The body of a countertop meat slicer carries every other part. Measure x across and y back from the rim's front left corner, z from the bench: M8 feet sit 11 mm inside the corners of a 350 x 460 mm rim at z 36. The knife's axis passes (180, 380, 273) and rises 35° toward +x. Down that axis the ring guard's gasket seats at 52.2 mm and an M16 x 1.5 spindle at 84 mm, with a 104 mm pulley turning between. A 5.2 kg motor hangs from two M6 screws, 114 mm below the axis and 54 mm each side. A 16 mm carriage bar lies along y at x 215, z 56; a dial bush of 18 mm enters the front at x 281, z 99. Two 16 mm rods run parallel to the axis, 181 mm below it, 246 and 324 mm forward. Between them, 280 mm forward, a 20 mm gauge post passes up through the roof, square to the axis, and slides from 18 to 33 mm down it. The carriage's block runs on the bar inside the base, up to z 75, and reaches under the right rim to an upright outside x 352. The tie rod's 18 mm sleeve leaves through the left wall on the knife's axis. Push buttons take a 22.5 mm hole in the front at x 94, z 65, and an M16 x 1.5 cord grip sits in the left wall at y 347, z 71. M4 screws hold the bottom cover, relay, earth lug and deflector, M5 the ring guard and the carriage's track, and M3 the interlock switch. Kitchens are wet, users lean with 100 N, and 1,500 are needed yearly.

Seats at two angles, a motor housing and a washable skin in one piece call for a casting. At 1,500 a year a gravity die in A356 pays, and a clear food-grade coat seals the polished skin.

The base is a shell open below, so one core forms the inside. Walls are 6 mm, with 1.5° of draft. Deck, dial hump and motor tower run into each other through large radii that wipe clean.

The spindle's thread gets a head 14 mm thick, with a 32 mm spot face square to the axis. Round the pulley a pocket of 55.5 mm radius leaves 3.5 mm of room, and a milled face at its mouth takes the ring guard's gasket. The motor hangs on two ribs. Bosses for feet, bar and rods grow out of the walls or the roof along the die's pull, so they need no side cores. The rim, the gasket's face, the spot faces, bores and threads are machined after casting; the faces for motor, relay, earth lug and interlock switch stay as cast.

CAD program (CadQuery, mm):

```python
"""Base."""

import math

import cadquery as cq

LEAN, KNIFE_AT = 35, cq.Vector(180, 380, 273)
X, Y, Z = cq.Vector(1, 0, 0), cq.Vector(0, 1, 0), cq.Vector(0, 0, 1)
N = cq.Vector(math.cos(math.radians(LEAN)), 0, math.sin(math.radians(LEAN)))
V = cq.Vector(-math.sin(math.radians(LEAN)), 0, math.cos(math.radians(LEAN)))
K = cq.Plane(KNIFE_AT, Y, N)
DRAFT, STOCK = 1.5, 1.5  # of the casting; this stock lies on its rim, and is machined off
SLOPE = math.tan(math.radians(DRAFT))
PITCH = {3: 0.5, 4: 0.7, 5: 0.8, 6: 1, 8: 1.25, 10: 1.5, 16: 1.5}
POINT = 0.3  # a drill's point, per diameter
WIDTH, DEPTH, RIM, DECK, WALL, EDGE = 350, 460, 36, 96, 6, 8
TOWER_FACE, TOWER_TOP, TOWER_BACK, TOWER_FRONT, KNEE = -51, 72, -100, 300, 114
HUMP_SLOPE, HUMP_TOP, HUMP_END = -150, 166, 215
POCKET_R, POCKET_FLOOR, HEAD_BACK, HEAD_STEPS, SEAT_D = 55.5, -84, -98, (-22, -42), 32  # round the hub's pulley
GASKET_SEAT = TOWER_FACE - 1.2
PAD_R = 75
PAD_DROP = 20
FOOT_IN = 11
FEET = [(x, y) for x in (FOOT_IN, WIDTH - FOOT_IN) for y in (FOOT_IN, DEPTH - FOOT_IN)]
COVER_SCREWS, COVER_BOSS = [(12, 47), (9, DEPTH - 47), (140, 12), (140, DEPTH - 9)], 9  # the tower's tall bosses hug its walls, and freeze with them
SWITCH_X = 94
SWITCH_Z = 65
CORD_Y = 347
CORD_Z = 71
INDEX_Z = 141
RELAY_AT = (70, 200)
RELAY_EARS = 26
EARTH_AT = (30, 290)
BOSS_Z = 78
MOUNT_U = 54
MOUNT_V = -114
MOUNT_N = -88
MOUNT_SCREWS = [(-MOUNT_U, MOUNT_V), (MOUNT_U, MOUNT_V)]  # a long key reaches them from below
RIB_END = MOUNT_V - 9
INTERLOCK_AT, INTERLOCK_HOLES = (6.5, 18.56), [(11.1, -5.15), (-11.1, 5.15)]  # V3 microswitch
TIE_KNOB_N = -217
SLEEVE_D = 18
GUARD_SCREWS = [(-46, 46), (46, 46), (-62, -26), (62, -26)]
DEFLECTOR_SCREWS = [(-74, -47), (-80, -87)]
POST_U = -280
POST_N = -18
GUIDES = (-324, -246)
GUIDE_V = -181
GUIDE_BOSS = 12
GUIDE_END = 32
GUIDE_D = 15.96
DIAL_V = -200
DIAL_N = -17
DIAL_SEAT = 3.5
BAR_X = 215
BAR_Z = 56
BAR_D = 16
BAR_BOSS = 18
PLUG_D = 29
TRACK_SCREWS = [(339, y) for y in (41, 245, 419)]


def at(u, v, n):
    return K.toWorldCoords((u, v, n))


def xz(v, n):
    point = at(0, v, n)
    return point.x, point.z


def near(body, *points):
    """The edge closest to each point."""
    edges = body.edges().vals()
    spots = [cq.Vertex.makeVertex(*cq.Vector(p).toTuple()) for p in points]
    return body.newObject([min(edges, key=lambda e: e.distance(spot)) for spot in spots])


def trim(body, origin, outward, inset=0):
    """Cut off all that lies outward of the plane."""
    plane = cq.Plane(cq.Vector(origin), normal=cq.Vector(outward))
    return body.cut(cq.Workplane(plane).workplane(offset=-inset).rect(2000, 2000).extrude(1000))


def pad(origin, xs, ys, high, corner=0, taper=DRAFT):
    """A drafted block that stands on the origin's level."""
    wide, long = xs[1] - xs[0], ys[1] - ys[0]
    plan = cq.Workplane("XY", origin=origin).center(sum(xs) / 2, sum(ys) / 2).rect(wide, long)
    if taper > 0:
        block = plan.extrude(high, taper=taper)
    else:
        spread = 2 * high * math.tan(math.radians(-taper))
        block = plan.workplane(offset=high).rect(wide + spread, long + spread).loft()
    if corner:
        block = block.edges().filter(lambda e: abs(e.tangentAt().z) > 0.9).fillet(corner)
    return block


def oval(r, drop, n=0):
    """A circle about the knife's axis, drawn out downward."""
    return cq.Workplane(K).workplane(offset=n).center(0, -drop / 2).slot2D(drop + 2 * r, 2 * r, 90)


def turned(outside):
    points = [(0, outside[0][1]), *[(d / 2, z) for d, z in outside], (0, outside[-1][1])]
    return cq.Workplane("XZ").polyline(points).close().revolve(360, (0, 0), (0, 1))


def hole(start, along, d, depth, **more):
    """depth: of the full diameter. More: tap, tap_depth, ream, countersink."""
    return {"at": cq.Vector(start), "along": along, "d": d, "depth": depth, **more}


def tapped(start, along, m, length):
    return hole(start, along, round(m - PITCH[m], 1), length + 2 * PITCH[m], tap=m, tap_depth=length)


def drill(body, holes, ahead=1):
    tools = []
    for h in holes:
        d, depth = h["d"], h["depth"]
        wide, long = h.get("tap") or h.get("ream") or d, h.get("tap_depth", depth - 0.5)
        mouth = h.get("countersink", wide)
        outline = [(mouth + 2 * ahead, -ahead), (wide, (mouth - wide) / 2)] if mouth > wide else [(wide, -ahead)]
        outline += [(wide, long), (d, long)] if wide > d else []
        tool = turned([*outline, (d, depth), (0.01, depth + POINT * d)])
        tools.append(tool.val().moved(cq.Location(cq.Plane(h["at"], normal=h["along"]))))
    return body.cut(cq.Workplane().newObject(tools))


def over(h):
    """Where the screw of that hole bears."""
    return cq.Workplane(cq.Plane(h["at"], normal=-h["along"]))


DIAL_X, DIAL_Z = xz(DIAL_V, DIAL_N)
FRONT, LEFT = cq.Vector(0, -1, SLOPE).normalized(), cq.Vector(-1, 0, SLOPE).normalized()
TOWER_WALL = cq.Plane(cq.Vector(KNIFE_AT.x, TOWER_FRONT + SLOPE * (KNIFE_AT.z - DECK), KNIFE_AT.z), X, FRONT)
TOWER_WALL = TOWER_WALL.rotated((0, 0, LEAN))


def skin(z):
    """How far the drafted walls stand in at that height."""
    return SLOPE * (z - RIM + STOCK)


FOOT_HOLES = [tapped((x, y, RIM), Z, 8, 17) for x, y in FEET]
COVER_HOLES = [tapped((x, y, RIM), Z, 4, 11) for x, y in COVER_SCREWS]
TRACK_HOLES = [tapped((x, y, RIM), Z, 5, 12) for x, y in TRACK_SCREWS]
RELAY_HOLES = [tapped((RELAY_AT[0] + s * RELAY_EARS, RELAY_AT[1], BOSS_Z), Z, 4, 11) for s in (-1, 1)]
EARTH_HOLE = tapped((*EARTH_AT, BOSS_Z), Z, 4, 11)
GUARD_HOLES = [tapped(at(u, v, GASKET_SEAT), -N, 5, 11) for u, v in GUARD_SCREWS]
MOUNT_HOLES = [tapped(at(u, v, MOUNT_N), N, 6, 13) for u, v in MOUNT_SCREWS]
INTERLOCK_TAPS = [tapped(at(INTERLOCK_AT[0] + u, INTERLOCK_AT[1] + v, POCKET_FLOOR + 1), -N, 3, 17) for u, v in INTERLOCK_HOLES]
SPINDLE_HOLE = tapped(at(0, 0, POCKET_FLOOR), -N, 16, 18)
TIE_ROD_HOLE = hole(at(0, 0, TIE_KNOB_N), N, SLEEVE_D + 0.25, 46)
GUIDE_HOLES = [hole(at(u, GUIDE_V, GUIDE_BOSS), N, 15.75, GUIDE_END - GUIDE_BOSS + 0.5, ream=GUIDE_D - 0.04) for u in GUIDES]
BAR_HOLES = [hole((BAR_X, y, BAR_Z), way, 15.75, BAR_BOSS + 3, ream=BAR_D + 0.03, countersink=PLUG_D) for y, way in ((skin(BAR_Z), Y), (DEPTH - skin(BAR_Z), -Y))]
DIAL_HOLE = hole((DIAL_X, DIAL_SEAT, DIAL_Z), Y, 17.75, 15, ream=18)
SWITCH_HOLE = hole((SWITCH_X, skin(SWITCH_Z), SWITCH_Z), -FRONT, 22.5, WALL + 1)  # for 22 mm push buttons
INDEX_HOLE = hole((DIAL_X, skin(INDEX_Z), INDEX_Z), -FRONT, 2, 7)
CORD_HOLE = tapped((skin(CORD_Z), CORD_Y, CORD_Z), -LEFT, 16, WALL + 3)
DEFLECTOR_HOLES = [tapped(TOWER_WALL.toWorldCoords(p), -FRONT, 4, WALL + 2) for p in DEFLECTOR_SCREWS]
BASE_HOLES = [*FOOT_HOLES, *COVER_HOLES, *TRACK_HOLES, *RELAY_HOLES, EARTH_HOLE, *GUARD_HOLES, *MOUNT_HOLES, *INTERLOCK_TAPS, SPINDLE_HOLE,
              TIE_ROD_HOLE, *GUIDE_HOLES, *BAR_HOLES, DIAL_HOLE, SWITCH_HOLE, INDEX_HOLE, CORD_HOLE, *DEFLECTOR_HOLES]


def housing(w):
    """Deck, dial hump and motor tower as one solid, w inside the base's skin."""
    edge, mid = EDGE - w / 2, KNIFE_AT.y
    kink = cq.Vector(skin(KNEE), mid, KNEE)
    deck = cq.Workplane("XY").box(600, 600, DECK - w, centered=False).translate((-200, -50, 0))
    # the receiving side, where the blends run round the corners
    tray = cq.Workplane("XY").box(370, mid + 100, 400, centered=False).translate((-100, -100, 0))

    walls = pad((0, 0, RIM - STOCK), (w, WIDTH - w), (w, DEPTH - w), 300)
    walls = trim(walls, kink, (at(0, TOWER_TOP, TOWER_BACK) - kink).cross(Y), w)
    walls = near(walls, kink).fillet(150 - w)

    tower = (
        cq.Workplane("XZ", origin=(0, DEPTH + 20, 0))
        .polyline([xz(TOWER_TOP - w, -330), xz(-230, -330), xz(-230, TOWER_FACE - w), xz(TOWER_TOP - w, TOWER_FACE - w)])
        .close()
        .extrude(DEPTH)
    )
    tower = trim(tower, (0, TOWER_FRONT, DECK), FRONT, w)

    hump = trim(walls, at(0, HUMP_SLOPE, 0), V, w)
    hump = trim(hump, (300, 0, HUMP_TOP), (0.5, 0, 1), w)
    hump = near(hump, (WIDTH, 200, 140)).fillet(60 - w)
    hump = near(hump, (296, 200, 170)).fillet(25 - w)
    hump = trim(hump, (0, HUMP_END, DECK), (0, 1, 0.8), w)

    far = tower.union(deck).intersect(walls).union(hump).cut(tray)
    far = near(far, (255, mid + 30, DECK)).fillet(15)
    far = near(far, (320, HUMP_END, DECK)).fillet(25)
    far = near(far, at(80, TOWER_TOP, -80)).fillet(28 - w)
    far = near(far, (0, DEPTH, 70), at(80, 0, TOWER_FACE), (WIDTH, DEPTH, 60), (WIDTH, 300, DECK), (WIDTH, 0, 60)).fillet(edge)

    body = near(tower, at(-80, TOWER_TOP, -80)).fillet(28 - w)
    body = near(body, at(-80, 0, TOWER_FACE)).fillet(edge)
    body = body.union(deck).union(near(hump, (240, 185, 130)).fillet(edge))
    body = body.intersect(tray).intersect(walls)
    body = near(body, (100, TOWER_FRONT, DECK)).fillet(15)
    body = near(body, (190, 100, DECK)).fillet(25)
    body = near(body, (0, 0, 60), (80, 0, DECK), (0, 100, DECK)).fillet(edge)
    return body.union(far)


def base_room():
    """The hollow under the base, round its bosses."""
    low = RIM - STOCK
    room = housing(WALL)

    # the head that carries spindle and guard
    rings = [
        cq.Workplane(cq.Plane(at(0, 0, HEAD_BACK) + Z * up, Y, N)).circle(POCKET_R + 4 + SLOPE * up).val()
        for up in (0, 70)
    ]
    head = trim(cq.Workplane(obj=cq.Solid.makeLoft(rings)), at(0, HEAD_STEPS[0], 0), -V)
    head = head.union(cq.Workplane(K).workplane(offset=TOWER_FACE - 17).box(200, 200, 30, centered=(True, True, False)))
    room = room.cut(trim(head, at(0, HEAD_STEPS[1], 0), -V))

    for h in MOUNT_HOLES:  # ribs that carry the motor
        rib = pad((h["at"] - Z * 8).toTuple(), (-5, 45), (-7, 7), 85, taper=-1)
        rib = trim(rib, h["at"], -N)
        room = room.cut(trim(rib, at(0, RIB_END, 0), -V))

    for points, half in ((FEET, 9), (COVER_SCREWS, COVER_BOSS / 2), (TRACK_SCREWS, 6.5)):
        for x, y in points:
            xs = (x - half - 12 * (x < 20), x + half + 12 * (x > WIDTH - 20))
            ys = (y - half - 12 * (y < 20), y + half + 12 * (y > DEPTH - 20))
            room = room.cut(pad((0, 0, low), xs, ys, 190, half - 1, -1))

    for h in (*RELAY_HOLES, EARTH_HOLE):
        room = room.cut(cq.Workplane(obj=cq.Solid.makeCone(4.2, 4.7, 15, h["at"], Z)))

    for ys in ((-20, BAR_BOSS), (DEPTH - BAR_BOSS, DEPTH + 20)):
        room = room.cut(pad((0, 0, BAR_Z - 14), (BAR_X - 13, BAR_X + 13), ys, 190, 3, -1))
    room = room.cut(pad((0, 0, DIAL_Z - 15), (DIAL_X - 14, DIAL_X + 14), (-20, 14), 90, 3, -1))

    for u in GUIDES:
        boss = pad(at(u, GUIDE_V - 16, GUIDE_BOSS).toTuple(), (-60, 60), (-13, 13), 70, taper=-DRAFT)
        room = room.cut(trim(boss, at(0, 0, GUIDE_BOSS), -N))
    return room


def base_pocket():
    """Room for the hub's pulley, drawn out along x."""
    floor = POCKET_FLOOR + 1
    ovals = [oval(POCKET_R + SLOPE * (n - floor), 0.5 + 0.74 * (n - floor), n).val() for n in (floor, TOWER_FACE + 1)]
    return cq.Workplane(obj=cq.Solid.makeLoft(ovals))


def post_slot():
    """The window in which the gauge post travels, open along the die's pull."""
    low, high = at(POST_U, HUMP_SLOPE - WALL, POST_N - 27).x, at(POST_U, HUMP_SLOPE - WALL, POST_N + 11).x
    return pad((0, 0, 110), (low - 3, high), (KNIFE_AT.y + POST_U - 11, KNIFE_AT.y + POST_U + 11), 50, 9, -0.75)


def base_casting():
    return housing(0).cut(base_room()).cut(base_pocket()).cut(post_slot())


base = trim(base_casting(), (0, 0, RIM), -Z)
# spot faces
base = base.cut(over(SPINDLE_HOLE).circle(SEAT_D / 2).extrude(3))
base = base.cut(over(DIAL_HOLE).circle(25 / 2).extrude(4))
base = base.cut(oval(PAD_R + 2, PAD_DROP, GASKET_SEAT).extrude(3))
base = drill(base, BASE_HOLES)

result = base
```
